An electrician removes this lid to reach the mains terminals in the side of an actuator, then refits it to an IP67 seal. The opening is 64 x 26 mm with 6 mm corners. Taking its centre as zero, M4 threads lie at 36 mm to each side and 14.8 mm up, and at 41 mm to each side and 15.6 mm down. The housing's flat face is milled and left bare, and holds a 1.8 mm seal cord in a groove 1.4 mm deep and 2.5 mm wide, its centre line 2.6 mm outside the opening. The housing is earthed metal, and the lid must be earthed through its fastening if it is metal too. The actuator stands outdoors, and each of the 5,000 built a year has one lid.

A lid like this leaks if it bows between its screws, so the stiffness goes where the cord is. It is die-cast aluminium, 4.5 mm thick in a frame that runs over the seal line, except close beside the two upper screws. Inside the frame, a 2 mm pocket leaves a 2.5 mm skin, which keeps the casting even and gives the wires a little more room. The pocket ends inside the opening's edge, so the joint face stays whole under the cord.

The outline is 79 x 37.5 mm, widened at the bottom to about 89 mm to take in the lower screws. At each screw the panel steps down to a 2 mm land, so the heads sit lower. The holes are cast with 5° taper and need no drilling.

The sides have 3° to 5° draft, and the pocket 10°. The joint face is milled flat and left without paint, so the screws pull bare metal on bare metal and earth the lid.

CAD program (build123d, mm):

```python
"""Terminal lid. Its joint face is milled and left bare, like the housing's, so the screws earth it.

The joint face lies on z = 0 with the outside up; the opening's centre is at x = 19.5, y = 29.2.
"""

from math import radians, tan
from build123d import *

MID_Y = 19.5
WALL = 2.5
BOTTOM = 10
LID_W = 79
LID_TOP = 47.5
LID_EAR = 2
LID_T = 4.5
WINDOW = (64, 26, 6)
WINDOW_Z = 29.2
LID_SCREWS = [(MID_Y + side * y, z) for y, z in ((36, 44), (41, 13.6)) for side in (-1, 1)]
CUT = Mode.SUBTRACT


def rounds(d, z0, z1, at=((0, 0),), taper=0, mode=Mode.ADD, plane=Plane.XY):
    """Round bosses or holes, d across at z0, that run to z1 and narrow by the taper."""
    h = abs(z1 - z0)
    base = Plane((0, 0, z0), x_dir=(1, 0, 0), z_dir=(0, 0, z1 - z0))
    one = Solid.make_cone(d / 2, d / 2 - h * tan(radians(taper)), h, base) if taper else Solid.make_cylinder(d / 2, h, base)
    add([plane * Pos(*p) * one for p in at], mode=mode)


def prism(sketch, z0, z1, taper=0, mode=Mode.ADD, plane=Plane.XY):
    """The sketch at z0, drawn to z1 and narrowing by the taper."""
    solid = Solid.extrude(Pos(0, 0, z0) * sketch.face(), (0, 0, z1 - z0))
    if taper:
        solid = solid.draft([f for f in solid.faces() if abs(f.normal_at().Z) < 0.5], Plane((0, 0, z0), z_dir=(0, 0, z1 - z0)), taper)
    add(plane * solid, mode=mode)


def level(shape, value, axis=Axis.Z):
    """The edges that lie in one plane across the axis."""
    return [e for e in shape.edges() if all(abs((e @ t).dot(axis.direction) - value) < 1e-3 for t in (0, 0.3, 0.5))]


def window(grow=0):
    with BuildSketch() as s:
        with Locations((MID_Y, WINDOW_Z)):
            RectangleRounded(WINDOW[0] + 2 * grow, WINDOW[1] + 2 * grow, WINDOW[2] + grow)
    return s.sketch


def lid_outline():
    with BuildSketch() as s:
        with Locations((MID_Y, (BOTTOM + LID_TOP) / 2)):
            RectangleRounded(LID_W, LID_TOP - BOTTOM, 3.5)
        SlotCenterPoint((MID_Y, LID_SCREWS[2][1]), LID_SCREWS[2], 2 * (LID_SCREWS[2][1] - BOTTOM))
    return s.sketch


stock = 0

with BuildSketch() as panel:
    with Locations((MID_Y, (BOTTOM + LID_TOP) / 2)):
        Rectangle(LID_W - 1, LID_TOP - BOTTOM - 1)
    with Locations(*LID_SCREWS):
        Circle(5, mode=CUT)
    fillet(panel.vertices(), 2)
with BuildPart() as p:
    prism(lid_outline(), LID_EAR, -stock, -3)
    prism(panel.sketch, LID_EAR, LID_T, 5)
    fillet(level(p, LID_T), 1.2)
    prism(window(-1.4), LID_T - WALL, -stock, -10, CUT)
    rounds(4.75, LID_EAR, -stock, LID_SCREWS, 5, CUT)

result = p.part
```
